An emergency stop button has to be mounted on a vehicle's 10 mm steel rear wall, too thick for it: the button is made for panels of up to 6 mm. The wall has a 38 mm hole and, level with its centre, two M4 threads 27 mm to either side. The button follows IEC 60947-5-1, with a 22.3 mm mounting hole and an upward notch 3.2 mm wide for its key. Its ring nut is 29 mm across and goes on from behind. People hit such buttons hard, so allow several hundred newtons. One a vehicle, 150 a year, indoors.

A thin plate in front of the wall solves the thickness, and the 38 mm hole behind it leaves room for the 29 mm nut. I take 3 mm S355, half of what the button allows. The wall supports the plate all round the hole, so a blow is carried over a short span.

The plate is 70 x 50 mm. That covers the hole with 6 mm to spare above and below, and leaves 8 mm of steel beyond each screw's centre. Two 4.5 mm holes match the wall's threads. Button and nut are put together on the plate first, and the unit is then screwed on from outside.

The 22.3 mm hole has the standard notch, reaching 13 mm from the centre, so the button cannot turn when it is twisted to release. Everything, corners of 4 mm included, is cut in one pass of the laser, and the plate is zinc plated. Zinc alone would miss one need: the background of a red emergency stop button has to be yellow, so that it is found at a glance. The whole front face is therefore painted yellow before the button goes on, over a primer that holds on zinc, with the hole and its notch kept free of paint.

CAD program (FreeCAD, mm):

```python
"""Stop plate. Thin enough for the button's nut; its hole and notch are those of IEC 60947-5-1."""

import math

import FreeCAD as App
import Part
from FreeCAD import Vector

STOP_PLATE = (70, 50, 3)
STOP_SCREWS = 54
SIDES = (-1, 1)
CORNERS = [(sx, sy) for sy in SIDES for sx in SIDES]


def grid(across, along, at=(0, 0)):
    """The corners of a rectangle; a side of 0 leaves a pair."""
    return sorted({(at[0] + sx * across / 2, at[1] + sy * along / 2) for sx, sy in CORNERS})


length, width, thickness = STOP_PLATE

# the upper face is the front, painted yellow
plate = Part.makeBox(length, width, thickness, Vector(-length / 2, -width / 2, 0))
plate = plate.makeFillet(4, [e for e in plate.Edges if e.BoundBox.ZLength > thickness / 2])

# button hole and its notch, as one outline
radius = 11.15
half_notch = 3.2 / 2
notch_top = 13
notch_foot = math.sqrt(radius**2 - half_notch**2)
right_foot = Vector(half_notch, notch_foot, 0)
right_top = Vector(half_notch, notch_top, 0)
left_top = Vector(-half_notch, notch_top, 0)
left_foot = Vector(-half_notch, notch_foot, 0)
outline = Part.Wire([
    Part.Arc(left_foot, Vector(0, -radius, 0), right_foot).toShape(),
    Part.LineSegment(right_foot, right_top).toShape(),
    Part.LineSegment(right_top, left_top).toShape(),
    Part.LineSegment(left_top, left_foot).toShape(),
])
plate = plate.cut(Part.Face(outline).extrude(Vector(0, 0, thickness)))

for x, y in grid(STOP_SCREWS, 0):
    plate = plate.cut(Part.makeCylinder(2.25, thickness, Vector(x, y, 0)))

result = plate
Part.show(result)
```
